Twelve coils of a servo motor sit on a core built from this sheet; a separate yoke ring closes the core outside. All radii are from the motor axis.

- 150 sheets make a 75 mm stack; 1,500,000 a year.
- Rotor: eight poles, 46 mm diameter, with 0.6 mm of running clearance.
- Coils come ready wound on bobbins and are pushed on from outside. Each bobbin's hollow is 7.3 mm wide and starts at radius 25 mm.
- Yoke: twelve flats at radius 40.9 mm, each with a socket 7.24 mm wide and 1 mm deep. The yoke is slid on warm and must grip every tooth.
- Cogging must stay under 1% of rated torque. To help with this, the rotor's magnets lie in three rows, each turned 3 degrees on from the last.
- Field frequency reaches 333 Hz.

Coils that arrive from outside need straight teeth with free outer ends, so the sheet is a star. The teeth are 7.2 mm wide, 0.05 mm clear of the bobbin on each side.

At the bore, 47.2 mm across, bridges 0.5 mm thick join the tips. They hold the twelve teeth as one piece and close the slots, so the magnets find far less to catch on. Bridges this thin saturate, though, and it takes the turned rows of magnets as well to keep cogging under 1%. The bridges pass some flux from tooth to tooth, and so are kept thin.

Each tooth ends at radius 41.92 mm, 0.02 mm beyond its socket's floor. The cooling yoke therefore closes on all twelve.

At 1.5 million a year a progressive die is the natural process. The sheet is 0.5 mm M400-50A, thin enough to limit eddy currents.

The model, in CadQuery:

```python
"""Lamination."""

import math
import cadquery as cq

TEETH = 12
SHEET_T = 0.5
STATOR_BORE = 47.2
TOOTH_W = 7.2
TOOTH_NECK = 24.7  # from the axis to where the tip widens
BRIDGE_T, BRIDGE_L = 0.5, 3  # they join the tips and close the slots, so that the magnets find little detent
TIP_R = 0.5
YOKE_FLAT = 40.9  # from the axis, square to each tooth
SOCKET_DEPTH = 1
TOOTH_END_R = 0.3
STAR_FIT = 0.04  # across two teeth
TOOTH_ANGLES = [90 + k * 360 / TEETH for k in range(TEETH)]


def polar(radius, angle):
    return radius * math.cos(math.radians(angle)), radius * math.sin(math.radians(angle))


def swung(point, angle):
    """A point of the plane, turned about the origin."""
    c, s = polar(1, angle)
    return point[0] * c - point[1] * s, point[0] * s + point[1] * c


def star_outline():
    """The teeth and the bridges between their tips, as corners."""
    end, bridge = YOKE_FLAT + SOCKET_DEPTH + STAR_FIT / 2, STATOR_BORE / 2 + BRIDGE_T
    side = [(end, TOOTH_W / 2), (TOOTH_NECK, TOOTH_W / 2), swung((bridge, -BRIDGE_L / 2), 180 / TEETH)]
    tooth = [(x, -y) for x, y in reversed(side)] + side
    return [swung(corner, angle) for angle in TOOTH_ANGLES for corner in tooth]


def from_axis(edge):
    return math.hypot(edge.Center().x, edge.Center().y)


lamination = (
    cq.Workplane("XY")
    .polyline(star_outline())
    .close()
    .extrude(SHEET_T)
    .edges("|Z")
    .filter(lambda e: from_axis(e) > YOKE_FLAT)
    .fillet(TOOTH_END_R)
    .edges("|Z")
    .filter(lambda e: from_axis(e) < YOKE_FLAT)
    .fillet(TIP_R)
    .faces(">Z")
    .workplane(origin=(0, 0, 0))
    .hole(STATOR_BORE)
)

result = lamination
```
